Several units on a robot are set by sliding them along a flat steel surface with an M6 cap screw. This part is the fixed abutment that the screw pulls against.

- The screw's axis runs 6 mm above the surface. Its head is 10 mm across.
- The sliding unit has the thread in its end face. At its middle setting that face is 4 mm from the abutment; it comes 3 mm closer and moves 13 mm away.
- The pull is up to 1.5 kN, from tensioning a toothed belt.
- The surfaces are mild steel, and the abutment never has to come off.
- Four go into each robot, 800 a year, and all four should be the same piece.

A block with one hole is enough. I saw it from S235 flat bar, 12 thick, 30 wide and 20 high, drill it, and weld it to the surface, since it never comes off.

The hole is 6.6 mm, at 6 mm height, so the screw runs straight into its thread. The head then clears the surface by 1 mm, which means that no weld bead may lie under it. Nor may one lie along the face toward the sliding unit, which comes within 1 mm of the block. The beads go along the two 12 mm sides and round the outer corners, and stop 8 mm in from each corner, 2 mm short of the head.

The pull acts only 6 mm above the weld. 1,500 N x 6 mm over a root of 30 x 12 mm (720 mm³) gives 12.5 MPa in the block. The two side beads alone, with a 3 mm throat, have 2 x 3 x 12² / 6 = 144 mm³ and 72 mm², which gives 62.5 MPa in bending and 21 MPa in shear. Both are low for S235, so a gusset or a thicker block would add nothing. The block is symmetrical about the screw, and one piece fits all four places.

The part in CadQuery (millimetres):

```python
"""Tension lug."""

import cadquery as cq

CLEAR = {3: 3.4, 4: 4.5, 5: 5.5, 6: 6.6, 8: 9, 10: 11, 12: 13.5, 16: 17.5, 20: 22}  # ISO 273, medium
TENSION_LUG = (12, 30, 20)
MOTOR_PLATE = (192, 130, 12)


def make_tension_lug():
    t, width, height = TENSION_LUG
    return (
        cq.Workplane("XY")
        .box(t, width, height, centered=(False, True, False))
        .copyWorkplane(cq.Workplane("YZ", origin=(t, 0, MOTOR_PLATE[2] / 2)))
        .circle(CLEAR[6] / 2)
        .cutBlind(-t)
    )


result = make_tension_lug()
```
